- This part joins a 300 mm² aluminium cable conductor to the copper palm of a lug, inside a 24 kV plug-on connector. We need 30,000 a year.
- Datum: the palm's lower end face, a solid copper round of 34 mm. The cable comes up from below on the same axis.
- A conductive rubber screen surrounds the part. Its bore is 32 mm, unstretched, for the first 6 mm below the datum, and must grip there. It widens to 36 mm by 12 mm down.
- The cable's rubber adapter begins 80 mm down. The part must stay clear of it after fitting, including any growth.
- The fitter has a crimping press on site.
- It carries 630 A at 50 Hz below 90 °C, and 23 kA for 2 s.
- The air round it is at the part's own voltage, so its edges see no field.
- The compartment can flood. Water creeping up the cable's strands must not reach the bolted palm.

Aluminium 1350 matches the cable, so the crimp holds no copper-aluminium pair that could corrode when wet. That change of metal moves to a friction weld on the palm, across the full 34 mm face. The part is welded as a solid slug, which can take the thrust, then turned and drilled.

- **Outside.** 34 mm continues the palm's round and stretches the screen's 32 mm bore, so the screen grips it.
- **Bore.** It is 23.5 mm across and 56 mm deep. Solid, 300 mm² would be 19.5 mm across, so 4 mm is left for the gaps between strands. The fit on real cables is to be tested.
- **Wall.** 5.25 mm gives 474 mm²: 630/474 = 1.3 A/mm². In a fault, 23,000 × √2/474 = 69 A√s/mm², against about 94 for aluminium heated from 90 to 250 °C.
- **Closed end.** At least 9.7 mm of solid metal stops water from the strands.
- **Length.** 70 mm leaves 10 mm before the adapter, because crimping lengthens the barrel.
- **Mouth.** A 1.5 mm chamfer guides the strands in.

The part in build123d (millimetres):

```python
"""Lug barrel."""

from math import radians, tan
from build123d import *

LUG_D = 34
BARREL_L, BARREL_BORE, BARREL_DEPTH, BARREL_CHAMFER = 70, 23.5, 56, 1.5
DRILL_ANGLE = 140
UPRIGHT = Plane(origin=(0, 0, 0), x_dir=(0, 0, 1), z_dir=(0, -1, 0))


def section(*corners, plane=Plane.XZ):
    """A half section to revolve. Each corner is (along the axis, radius), with its rounding as a third."""
    with BuildSketch() as half:
        with BuildLine():
            Polyline([c[:2] for c in corners], close=True)
        make_face()
        for along, radius, *rounding in corners:
            if rounding:
                fillet(half.vertices().sort_by_distance((along, radius))[0], rounding[0])
    return plane * half.face()


def drill_point(d):
    return d / 2 / tan(radians(DRILL_ANGLE / 2))


r, bore, floor = LUG_D / 2, BARREL_BORE / 2, BARREL_DEPTH - BARREL_L
with BuildPart() as barrel:
    revolve(section((0, 0), (0, r), (BARREL_CHAMFER - BARREL_L, r), (-BARREL_L, r - BARREL_CHAMFER),
                    (-BARREL_L, bore + BARREL_CHAMFER), (BARREL_CHAMFER - BARREL_L, bore),
                    (floor, bore), (floor + drill_point(BARREL_BORE), 0), plane=UPRIGHT), Axis.Z)

result = barrel.part
```
